The right side of a robot's upper arm is open at the elbow, where a bundle of cables about 12 mm thick coils and uncoils as the joint moves. We need a cover for that opening that keeps out dust and splashes to IP54 and comes off for service.

It sits on a flat, egg-shaped land on the casting. Measured from the elbow's axis, the land has a 59 mm radius round the axis and a 32 mm radius round a point 85 mm below it, joined on each side by an outward-bowed arc of 179 mm radius, tangent to both. The opening lies 12 mm inside that edge. Seven M4 threads are in the land: four at 53 mm radius (0°, 60°, 120° and 180°), two at 42 mm to either side and 60 below, and one 111 below. The cables can stand 1 mm proud of the land. There is no load beyond knocks and the screws' pull. 1,500 a year.

A thin domed shell at 1,500 a year suits injection moulding, and PC-ABS takes knocks. The wall is 2.8 mm along the draw, 2.6 mm round the screws' scallops and 2 mm in the scallops' floors. The outline follows the land, 176 mm long, and the crown rises 15 mm, which leaves about 12 mm inside over cables that need 1.

For IP54 the rim stands 1 mm off the casting, to squeeze a 1.5 mm foam seal by a third. Screws would crush foam unevenly, so each has a 7.2 mm collar that reaches the metal and fixes the gap.

The screw seats lie 3 mm above the land, in scallops 8.8 mm wide that run out through the side. That keeps the screws short and gives a 7.6 mm button head room. The scallops open along the draw, so the tool needs no slides; the outer edge has 4° of draft.

The model, in FreeCAD:

```python
"""Elbow cover. The origin is on the elbow's axis, in the plane of the land; z runs up the arm, and the cover rises toward -y."""

import math
import FreeCAD as App
import Part
from FreeCAD import Vector


def polar(r, degrees, about=(0, 0)):
    return (about[0] + r * math.cos(math.radians(degrees)), about[1] + r * math.sin(math.radians(degrees)))


CLEAR = {2: 2.4, 2.5: 2.9, 3: 3.4, 4: 4.5, 5: 5.5, 6: 6.6, 8: 9, 10: 11}
DRAFT = 2
GASKET = 1
COLLAR = 7.2
COVER_WALL = 2.8
EGG = (59, 32, 85)  # radii at the elbow and at the tail, and the distance between them
EGG_RISE = 15
EGG_SCREWS = [*((polar(53, a), a) for a in (0, 60, 120, 180)), ((42, -60), -20), ((-42, -60), 200), ((0, -111), 270)]
UP = Vector(0, -1, 0)


def slot_outline(spot, toward, r, y):
    far = polar(24, toward, spot)

    def at(about, turn):
        x, z = polar(r, toward + turn, about)
        return Vector(x, y, z)

    return Part.Wire([
        Part.LineSegment(at(spot, -90), at(far, -90)).toShape(),
        Part.Arc(at(far, -90), at(far, 0), at(far, 90)).toShape(),
        Part.LineSegment(at(far, 90), at(spot, 90)).toShape(),
        Part.Arc(at(spot, 90), at(spot, 180), at(spot, -90)).toShape(),
    ])


def notch(spot, toward, r, y0, y1):
    """A round-ended bar from a screw out through the rim of a cover."""
    wide = r + (y0 - y1) * math.tan(math.radians(DRAFT))
    return Part.makeLoft([slot_outline(spot, toward, r, y0), slot_outline(spot, toward, wide, y1)], True, True)


def shell_cover(outside, room, screws, face, seat, depth, scallop=4.4):
    """A cover over the face y = face. Its rim stands off for the seal; each screw (spot, direction) has a scalloped seat and a collar down to the face."""
    rim = face - GASKET
    hollow = room.cut([notch(spot, toward, scallop + 2.4, face + 2, face + depth) for spot, toward in screws])
    cover = outside.cut(max(hollow.Solids, key=lambda s: s.Volume))
    cover = cover.cut(Part.makeBox(200, 20, 250, Vector(-100, rim, -150)))
    cover = cover.cut([notch(spot, toward, scallop, face - seat, face + depth) for spot, toward in screws])
    feet = [Vector(x, face, z) for (x, z), _ in screws]
    cover = cover.multiFuse([Part.makeCone(COLLAR / 2 - 0.1, COLLAR / 2, GASKET, foot, UP) for foot in feet])
    cover = cover.removeSplitter()
    cover = cover.cut([Part.makeCylinder(CLEAR[4] / 2, seat, foot, UP) for foot in feet])
    return cover.removeSplitter()


def egg_outline(y, inset=0, size=1, lift=0):
    big, small, apart = size * EGG[0] - inset, size * EGG[1] - inset, size * EGG[2]

    def at(x, z):
        return Vector(x, y, z + lift)

    # the flanks leave the big arc at a tangent, so their centres are on its diameter
    px, pz = polar(small, -35, (0, -apart))
    centre = (big**2 - px**2 - pz**2) / (2 * (big - px))
    half = math.degrees(math.atan2(pz, px - centre)) / 2
    mx, mz = polar(big - centre, half, (centre, 0))
    return Part.Wire([
        Part.Arc(at(big, 0), at(0, big), at(-big, 0)).toShape(),
        Part.Arc(at(-big, 0), at(-mx, mz), at(-px, pz)).toShape(),
        Part.Arc(at(-px, pz), at(0, -apart - small), at(px, pz)).toShape(),
        Part.Arc(at(px, pz), at(mx, mz), at(big, 0)).toShape(),
    ])


def egg_body(wall=0):
    sections = []
    for k in range(8):
        size = 1.12 - 0.15 * k
        y = wall - EGG_RISE * (1 - (size / 1.11) ** 2.6)
        sections.append(egg_outline(y, size=size, lift=-25 * (1 - size)))
    dome = Part.makeLoft(sections, True, False, False, 8)

    height = wall + 2 * EGG_RISE
    base = egg_outline(wall, wall)
    top = base.makeOffset2D(-height * math.tan(math.radians(2 * DRAFT)), 2).Wires[0]
    sides = Part.makeLoft([base, top.translated(UP * height)], True, True)
    return dome.common(sides)


result = shell_cover(egg_body(), egg_body(COVER_WALL), EGG_SCREWS, 0, 3, -20)
Part.show(result)
```
